Three uprights of this kind hold the upper rails of a machine stand above its floor rails.

- Floor rail and upper rail are 25 mm square aluminium 6063 tubes with 2 mm walls, one straight above the other. Their facing sides are 680 mm apart.
- The upright's sides lie flush with the rails, because other members and plates land on them.
- The joints are permanent and close both ends.
- Worst load: 0.8 kN downward, from a shaft bearing with its belt pull and the braking of a whirling arm. At one upright a motor shelf, 263 mm above the floor rail, adds a bending moment of up to 33 N m.
- The whole stand is carried by hand, so mass counts.
- Dry indoor use. Yearly need: three.

A light strut with flush sides points to the same 25 × 25 × 2 tube as the rails, in 6063-T6, sawn square to 680 mm and welded at both ends.

The load hardly troubles it: 800 N over 184 mm² is 4 MPa, and with pinned ends it would buckle only at about 24 kN. The shelf bends it with at most 33 × 417 / 680 = 20 N m, or 15 MPa, where the alloy keeps about 65 MPa beside a weld. The section follows from the flush joints, not from strength.

Welding closes both ends. Hot air trapped inside would blow through the last bit of the weld, so a 3 mm vent goes through one wall, 100 mm from the lower end. There are no other holes, so the same piece fits all three places.

CAD program (CadQuery, mm):

```python
"""Post, drawn lying along x, with its lower end at x = 0."""

import cadquery as cq

TUBE, TUBE_WALL = 25, 2
HALF = TUBE / 2
Z_TOP = 730

VENT_X, VENT_D = 100, 3
length = Z_TOP - 2 * TUBE
inside = TUBE - 2 * TUBE_WALL

post = (
    cq.Workplane("YZ")
    .rect(TUBE, TUBE)
    .rect(inside, inside)
    .extrude(length)
)

# vent, through the lower wall only
vent = (
    cq.Workplane("XY", origin=(VENT_X, 0, -HALF))
    .circle(VENT_D / 2)
    .extrude(TUBE_WALL)
)

result = post.cut(vent)
```
